A finger or a panel's post pushes this piece, which passes the force to the crown of a spring dome in a push button: 0.20 mm of travel, 30 N at worst against a 1.4 mm contact under the dome. Measured on the axis from the underside of the switch's cover, its top must stand 4.95 mm up and the dome's free crown lies 1.69 mm down, to be pressed by 0.05 mm at rest; snapped through, the crown is a hollow of about 20 mm radius. The 0.25 mm thick steel cover has a 3.7 mm hole and must keep the piece in; the cavity below is 4.9 mm across at its floor, 2.15 mm down, and from 1.45 mm up a panel leaves a 5 mm opening. Kitchens are damp, and the yearly number is 20 million.

Sliding in a steel hole and holding its length in damp suggest acetal, injection moulded at this volume.

The stem is 3.5 mm at its root, for 0.10 mm of play a side in the hole. It tapers to 3.1 mm at the top, and this taper is the mould's draft. A 4.7 mm flange, 0.8 mm thick, stops under the cover with 0.50 mm of overlap, and the mould parts at its top face.

Below it a pip reaches 1.74 mm down, which gives the 0.05 mm of preload. It is 1.6 mm across at the tip, so only the crown is loaded; 30 N makes 19 MPa on average over the 1.4 mm contact. Its face is crowned to 20 mm radius to match the snapped dome, because a flat face would crease it in a hard press.

The gate sits on a flat, 0.4 mm deep, in the flange's rim, so that a short stub stays off the cavity's wall. The price is an overlap of only 0.10 mm there.

CAD program (CadQuery, mm):

```python
"""Plunger. Stem, flange and pip; z = 0 is the face that stops against the cover."""

import math

import cadquery as cq

HEIGHT = 8
BODY_H = 2.7
FOOT_H = 0.35
NOTCH_H = 0.35
CAVITY_D = 4.9  # at the cavity's floor
STRIP_T = 0.2
RIB_H = 0.25
DOME_T = 0.05
DOME_RISE = 0.16
PRELOAD = 0.05  # more than the 0.035 by which cavity, plunger and dome scatter
STEM_D, STEM_TOP_D, STEM_R = 3.5, 3.1, 0.15
FLANGE_D, FLANGE_T = CAVITY_D - 0.2, 0.8
GATE_Y = FLANGE_D / 2 - 0.4  # a flat on the flange keeps the gate's stub off the cavity's wall
PIP_D, PIP_ROOT_D = 1.6, 2
PIP_R = 20  # its face is crowned like the snapped dome
BODY_Z = -STRIP_T - NOTCH_H
SEAT_Z = BODY_Z - FOOT_H
PIP_Z = RIB_H + DOME_RISE + DOME_T - PRELOAD
COVER_Z = BODY_Z + BODY_H

top, tip = SEAT_Z + HEIGHT - COVER_Z, PIP_Z - COVER_Z


def crown(x):
    """Point of the pip's face at radius x."""
    return x, tip + PIP_R - math.sqrt(PIP_R**2 - x**2)


plunger = (
    cq.Workplane("XZ")
    .moveTo(0, tip)
    .threePointArc(crown(PIP_D / 4), crown(PIP_D / 2))
    .lineTo(PIP_ROOT_D / 2, -FLANGE_T)
    .lineTo(FLANGE_D / 2, -FLANGE_T)
    .lineTo(FLANGE_D / 2, 0)
    .lineTo(STEM_D / 2, 0)
    .lineTo(STEM_TOP_D / 2, top)
    .lineTo(0, top)
    .close()
    .revolve(360, (0, 0), (0, 1))
    .edges(">Z")
    .fillet(STEM_R)
)
gate_flat = (
    cq.Workplane("XZ", origin=(0, GATE_Y, 0))
    .rect(2 * FLANGE_D, 4 * FLANGE_T)
    .extrude(-FLANGE_D)
)

result = plunger.cut(gate_flat)
```
